Each rotor arm of a spraying drone folds down by 92.5°, and this is the moving half of that joint, 400 a year. Take x outward along the arm from the joint's face, and z up from the arm's axis.

It holds a 40 mm arm tube that comes in from outside. Inward it meets a fixed half with a 52 mm face; two ears, 15.4 mm apart, reach 5.5 mm past that face below z = -13. Between them a slot of the same width runs 9 mm back into the fixed half, open from z = 0 down. A 6 mm pin fixed in the ears crosses at x = 0, z = -19, with a 1.6 mm washer inside each ear. A hand-turned M56 x 2 nut engages from x = 8 to 20 and ends at x = 26, with a 56.2 mm bore at its mouth. From x = -30 to 4 its bore is plain, 52.15 mm across, and keeps the two halves in line. It must not shake loose.

Leads run through the middle in a liner with a 26.6 mm barrel and a 39.6 mm flange, which lies at x = 14 to 15.5 against the tube's end. Locked, the joint carries 325 N m from 736 N at the rotor, 442 mm out, and the pin must carry nothing.

Nearly everything here is round about the arm's axis, so I turn it from 7075 and mill only the joint face, tongue and cross holes.

The tongue is 12 mm wide, which leaves 0.2 mm beside the two washers. Its pin hole is 6.3 mm, so that once the nut pulls the faces together the pin floats. Beside the tongue the body is cut back 8 mm to let the ears swing.

A groove 53 mm across follows the thread. A 53 x 2 O-ring in it rubs in the nut's mouth, keeps dirt out and holds the nut against vibration. A 60 mm flange stands 1 mm beyond the nut's end.

The tube is bonded into a 40.15 mm bore over 52.5 mm, and two M4 screws at x = 56 lie on the sides, where bending stress is least. The neck is 47 mm across. At x = 32 the moment is 736 × 0.41 = 302 N m, which gives 63 MPa. The bore for the liner is 27 mm.

CAD program (FreeCAD, mm):

```python
"""Outer socket."""

import FreeCAD as App
import Part
from FreeCAD import Vector

SIDES = (1, -1)
LEAD = 0.5  # lead-in chamfer
PIVOT_DROP = 19
PIN_D = 6
PIN_PLAY = 0.3
SOCKET_D = 52
OUTER_NECK_D = 47
TUBE_SEAT_D = 40.15
CABLE_BORE = 27
TONGUE_EASE = 3
KNUCKLE = 5.5
KNUCKLE_D = 48
TONGUE_W = 12
RELIEF_TOP = -10.4
RELIEF_DEPTH = 8
OUTER_L, OUTER_SEAT, OUTER_BOLT, FLANGE_D, FLANGE_AT = 68, 14, 56, 60, (27, 32)
LOCK_D = 56
LOCK_THREAD = (8, 20)
LOCK_RING, LOCK_GROOVE = (53, 2), (21.5, 24.2)  # the O-ring seals the thread and keeps the nut from shaking loose


def about_x(profile):
    """Half section of a round piece from (diameter, x) pairs."""
    points = [Vector(x, d / 2, 0) for d, x in profile]
    return Part.Face(Part.makePolygon(points + points[:1]))


OUTER_OUTSIDE = [(OUTER_NECK_D - 2, OUTER_L), (OUTER_NECK_D, OUTER_L - 1), (OUTER_NECK_D, FLANGE_AT[1]), (FLANGE_D - 3, FLANGE_AT[1]), (FLANGE_D, FLANGE_AT[1] - 1.5),
                 (FLANGE_D, FLANGE_AT[0]), (LOCK_D, FLANGE_AT[0]), (LOCK_D, LOCK_GROOVE[1]), (LOCK_RING[0], LOCK_GROOVE[1]), (LOCK_RING[0], LOCK_GROOVE[0]), (LOCK_D, LOCK_GROOVE[0]),
                 (LOCK_D, LOCK_THREAD[0] + 1.5), (LOCK_D - 3, LOCK_THREAD[0]), (SOCKET_D, LOCK_THREAD[0]), (SOCKET_D, 0), (KNUCKLE_D, -KNUCKLE)]
OUTER_INSIDE = [(TUBE_SEAT_D + 1, OUTER_L), (TUBE_SEAT_D, OUTER_L - LEAD), (TUBE_SEAT_D, OUTER_SEAT), (CABLE_BORE + 4, OUTER_SEAT),
                (CABLE_BORE, OUTER_SEAT - 2), (CABLE_BORE, TONGUE_EASE - KNUCKLE), (CABLE_BORE + 2 * TONGUE_EASE, -KNUCKLE)]

part = about_x(OUTER_OUTSIDE + OUTER_INSIDE[::-1]).revolve(Vector(0, 0, 0), Vector(1, 0, 0), 360)

# the joint face, down to the tongue
part = part.cut(Part.makeBox(KNUCKLE, SOCKET_D, SOCKET_D, Vector(-KNUCKLE, -SOCKET_D / 2, RELIEF_TOP)))
for s in SIDES:
    y = s * (TONGUE_W + SOCKET_D) / 2 - SOCKET_D / 2
    part = part.cut(Part.makeBox(SOCKET_D, SOCKET_D, SOCKET_D, Vector(RELIEF_DEPTH - SOCKET_D, y, RELIEF_TOP - SOCKET_D)))

part = part.cut(Part.makeCylinder((PIN_D + PIN_PLAY) / 2, 2 * SOCKET_D, Vector(0, -SOCKET_D, -PIVOT_DROP), Vector(0, 1, 0)))
part = part.cut(Part.makeCylinder(4 / 2, 2 * SOCKET_D, Vector(OUTER_BOLT, -SOCKET_D, 0), Vector(0, 1, 0)))  # M4

result = part.removeSplitter()
Part.show(result)
```
